A welding robot carries its wire on a spool that turns about a level axis. This piece is the axle, fixed at one end; 300 are needed a year.

Datum: its axis and its mounting face.
- Mounting: three M8 x 20 screws on an 86 mm circle come from behind, through 10 mm of bracket and dust cover.
- Spools to ISO 544: bore 50.5 to 53 mm, width 97 to 103 mm, up to 15.7 kg. One person lifts them on by hand.
- A sprung retainer presses on the spool's outer face as a drag. Its hub reaches 8 mm into the spool's bore. It slides on a 6 mm pin, 16 mm off the axis.
- A knob with an M10 stud on the axis tightens the spring.
- It works indoors, in welding dust.

The smallest bore sets the diameter: 50.2 mm leaves 0.3 mm of play. Strength is no issue. The spool's 154 N acts 50 mm from the flange and gives 7,700 / 12,400 ≈ 0.6 MPa. So aluminium is enough, and it is turned in one piece with its flange.

The flange is 104 mm across, which gives the spool a broad face to run against. It is 12 mm thick, and 10 mm of each M8 screw engages in it.

The narrowest spool ends at 12 + 97 = 109 mm, and the retainer's hub then reaches in to 101 mm. The spindle stops at 100 mm, so the retainer always presses on the spool and never on the spindle.

The last 10 mm taper by 3.5 mm in radius, to guide a heavy spool on. The end face has the M10 thread, 30 mm deep, and a hole 0.02 mm tight for the pin, which keeps the retainer from turning and winding the knob.

CAD program (CadQuery, mm):

```python
"""Spool spindle. For spools to ISO 544, with a long lead-in."""

import cadquery as cq

PITCH = {3: 0.5, 4: 0.7, 5: 0.8, 6: 1, 8: 1.25, 10: 1.5, 12: 1.75, 16: 2}
PRESS = 0.02

SPINDLE_D = 104
SPINDLE_FLANGE = 12
SPINDLE_SCREWS = dict(radius=86 / 2, startAngle=93, angle=360, count=3)
SPINDLE_R, SPINDLE_END, SPINDLE_PIN = 25.1, 100, (32 / 2, 0)


def turned(points):
    """A body of revolution about z, from (radius, z) corners."""
    return cq.Workplane("XZ").polyline(points).close().revolve(360, (0, 0, 0), (0, 1, 0))


def tap_drill(m):
    return round(m - PITCH[m] + 0.01, 1)


def tapped(m, depth):
    """A blind thread with the rest of its drilled hole."""
    r, floor = tap_drill(m) / 2, depth + 3 * PITCH[m]
    return turned([(0, 0), (m / 2, 0), (m / 2, -depth), (r, -depth), (r, -floor), (0, -floor - 0.6 * r)])


def pin_hole(d, depth):
    """A blind reamed hole."""
    return turned([(0, 0), (d / 2, 0), (d / 2, -depth), (0, -depth - 0.3 * d)])


r, end = SPINDLE_R, SPINDLE_END
spindle = (
    turned([(0, 0), (SPINDLE_D / 2, 0), (SPINDLE_D / 2, SPINDLE_FLANGE), (r, SPINDLE_FLANGE), (r, end - 10), (r - 3.5, end), (0, end)])
    .cut(cq.Workplane("XY").polarArray(**SPINDLE_SCREWS).circle(8 / 2).extrude(SPINDLE_FLANGE))
    .cut(tapped(10, 30).translate((0, 0, end)))
    .cut(pin_hole(6 - PRESS, 11).translate((*SPINDLE_PIN, end)))
)

result = spindle
```
